This plate closes the left end of a contactor's steel base and stands it on the cabinet rail. Heights count from the rail, widths from the base's middle, depths from the plate's outer face.

- Rail: M10 holes at ±65 mm, 15 mm outside.
- Floor pan: its front and rear edges rise 25 mm.
- Covers: inner faces at ±113.5 mm; M5 screws 10.5 mm inside, at heights 45 and 150, in clinch nuts with a 6.4 mm shank.
- Hood: rests on the plate at 197 mm; 224 mm wide inside, edges bevelled 20.2 mm at 45 degrees inside.
- Deck under the hood: M8 screws at ±95, height 165. It is lowered in with eye bolts fitted at ±72, height 143. Their collars are 25 mm, and their rings must turn.
- Handle posts: M6 studs at ±48, height 189.
- Earth boss: 19.9 mm shank, 95 mm toward the front, height 58.

Weight and a short circuit together put 1,750 N on this rail. Indoor use; 500 a year.

Every interface lies on one of four planes, so one sheet can be laser cut and bent to reach them all, without a die. I choose 3.04 mm S235.

The foot folds outward over the rail. At 1,750 N, with the bolts 16.5 mm from the sheet's middle, a 227 mm wide foot sees 1,750 x 16.5 / 350 mm³ = 83 MPa, well under 235.

Two flanges, 18 mm deep, fold inward to take the covers' screws. They start at 25.5 mm, just above the floor pan's edges, and stop at 159 mm, where the hood's sides take over. Above that the outline follows the hood's inside with 0.8 mm of play at the sides, and the top edge carries the hood.

Two slots, 27 mm wide and open at the top, let the eye bolts' 25 mm collars come down with the deck. Each ends in a 34 mm round opening, where the ring can turn. The deck screws get 9 mm holes.

The clinch nuts' holes end 1.3 mm from where the bends start, and the earth boss's hole 2.4 mm, so bending would pull them out of round. These five are lasered 2 mm small and opened to size after bending.

The part in OpenSCAD (millimetres):

```openscad
// Left end plate.

$fn = 96;

THIN = 1.52;
SHEET = 3.04;
BEND_R = 3;
LENGTH = 660;
DEPTH = 230;
HEIGHT = 200;
SLOPE = 22;
SEAM_Z = 159;
// holes for M10 in the cabinet's rails
FOOT = 27.5;
FOOT_HOLE_X = 345;
FOOT_HOLE_Y = 65;
END_FLANGE = 18;
FLOOR_FLANGE = 25;
RELIEF = 3;
FLANGE_Y = DEPTH / 2 - THIN;
CEILING = HEIGHT - SHEET;
COVER_END_X = 319.5;
COVER_END_ZS = [45, 150];
END_BOLT_Y = 95;
DECK_BOLT_Z = 165;
EARTH_Z = 58;
EARTH_BOSS_D = 20;
// two eye bolts DIN 580 M10 in the deck, collar 25 and ring 45, which come out once the contactor is bolted down
LIFT_Y = 72;
LIFT_Z = 143;
LIFT_NOTCH = 27;
LIFT_SWEEP = 34;
HANDLE_Z = 189;
HANDLE_SPAN = 96;
POST_HOLE = 6.2;
HOOD_PLAY = 0.8;  // hood and frame are coated before they meet
CLINCH_5 = 6.4;  // shank
eps = 0.01;

low = FLOOR_FLANGE + 0.5;
top = SEAM_Z;
root = FLANGE_Y - SHEET - BEND_R;
foot_top = SHEET + BEND_R + 1;

function unit(v) = v / norm(v);

// The points of an arc of radius r that rounds corner b between a and c.
function rounded(a, b, c, r) =
    let (u = unit(a - b), w = unit(c - b),
         half = acos(u * w) / 2,
         centre = b + unit(u + w) * r / sin(half),
         start = b + u * r / tan(half) - centre,
         from = atan2(start.y, start.x),
         sweep = (180 - 2 * half) * sign(cross(w, u)),
         n = ceil($fn * abs(sweep) / 360))
    [for (i = [0:n]) centre + r * [cos(from + sweep * i / n), sin(from + sweep * i / n)]];

// A polygon through corners [u, v] or [u, v, radius].
module outline(corners) {
    n = len(corners);
    p = [for (c = corners) [c[0], c[1]]];
    polygon([for (i = [0:n - 1])
        each is_undef(corners[i][2])
            ? [p[i]]
            : rounded(p[(i + n - 1) % n], p[i], p[(i + 1) % n], corners[i][2])]);
}

// Corners of one half, followed by their mirror image.
function both_sides(half) =
    concat(half, [for (i = [len(half) - 1:-1:0]) [-half[i][0], half[i][1], half[i][2]]]);

// The two corners of the hood's inside on the +y side, lower first.
function under_hood(play = 0) =
    let (inset = SHEET + play, mitre = inset * tan(22.5))
    [[DEPTH / 2 - inset, HEIGHT - SLOPE - mitre, BEND_R + 1],
     [DEPTH / 2 - SLOPE - mitre, CEILING, BEND_R + 1]];

module web() {
    corner = under_hood(HOOD_PLAY);
    half = [
        [FLANGE_Y, foot_top],
        [FLANGE_Y, low - RELIEF],
        [root - RELIEF, low - RELIEF, 1.4],
        [root - RELIEF, low, 1.4],
        [root - 1, low],
        [root - 1, top],
        [root - RELIEF, top, 1.4],
        [root - RELIEF, top + RELIEF, 1.4],
        [corner[0][0], top + RELIEF],
        corner[0],
        corner[1]
    ];
    translate([-SHEET, 0, 0])
        rotate([90, 0, 90])
            linear_extrude(SHEET)
                outline(both_sides(half));
}

module flanges() {
    translate([0, 0, low])
        linear_extrude(top - low)
            outline([
                [-END_FLANGE, -FLANGE_Y],
                [0, -FLANGE_Y, BEND_R + SHEET],
                [0, FLANGE_Y, BEND_R + SHEET],
                [-END_FLANGE, FLANGE_Y],
                [-END_FLANGE, FLANGE_Y - SHEET],
                [-SHEET, FLANGE_Y - SHEET, BEND_R],
                [-SHEET, -FLANGE_Y + SHEET, BEND_R],
                [-END_FLANGE, -FLANGE_Y + SHEET]
            ]);
}

module foot() {
    intersection() {
        rotate([90, 0, 0])
            linear_extrude(2 * FLANGE_Y, center = true)
                outline([
                    [-SHEET, foot_top + eps],
                    [-SHEET, 0, BEND_R + SHEET],
                    [FOOT, 0],
                    [FOOT, SHEET],
                    [0, SHEET, BEND_R],
                    [0, foot_top + eps]
                ]);
        // rounded outer corners
        translate([0, 0, -1])
            linear_extrude(foot_top + 2)
                outline([
                    [-SHEET - 1, -FLANGE_Y],
                    [FOOT, -FLANGE_Y, 1.5],
                    [FOOT, FLANGE_Y, 1.5],
                    [-SHEET - 1, FLANGE_Y]
                ]);
    }
}

// Openings in the upright sheet, drawn in y and z.
module web_openings() {
    for (s = [-1, 1]) {
        translate([s * END_BOLT_Y, DECK_BOLT_Z])
            circle(4.5);
        translate([s * HANDLE_SPAN / 2, HANDLE_Z])
            circle(d = POST_HOLE);
        // the deck is lowered in on its eye bolts
        hull()
            for (z = [LIFT_Z, HEIGHT])
                translate([s * LIFT_Y, z])
                    circle(d = LIFT_NOTCH);
        // here their rings turn, clear of handle, post and screw
        translate([s * LIFT_Y, LIFT_Z])
            circle(d = LIFT_SWEEP);
    }
    translate([END_BOLT_Y, EARTH_Z])
        circle(d = EARTH_BOSS_D);
}

difference() {
    union() {
        web();
        flanges();
        foot();
    }
    for (s = [-1, 1])
        translate([FOOT_HOLE_X - LENGTH / 2, s * FOOT_HOLE_Y, -1])
            cylinder(r = 5.5, h = SHEET + 2);
    for (z = COVER_END_ZS)
        translate([COVER_END_X - LENGTH / 2, 0, z])
            rotate([90, 0, 0])
                cylinder(d = CLINCH_5, h = DEPTH, center = true);
    translate([-SHEET - eps, 0, 0])
        rotate([90, 0, 90])
            linear_extrude(SHEET + 2 * eps)
                web_openings();
}
```
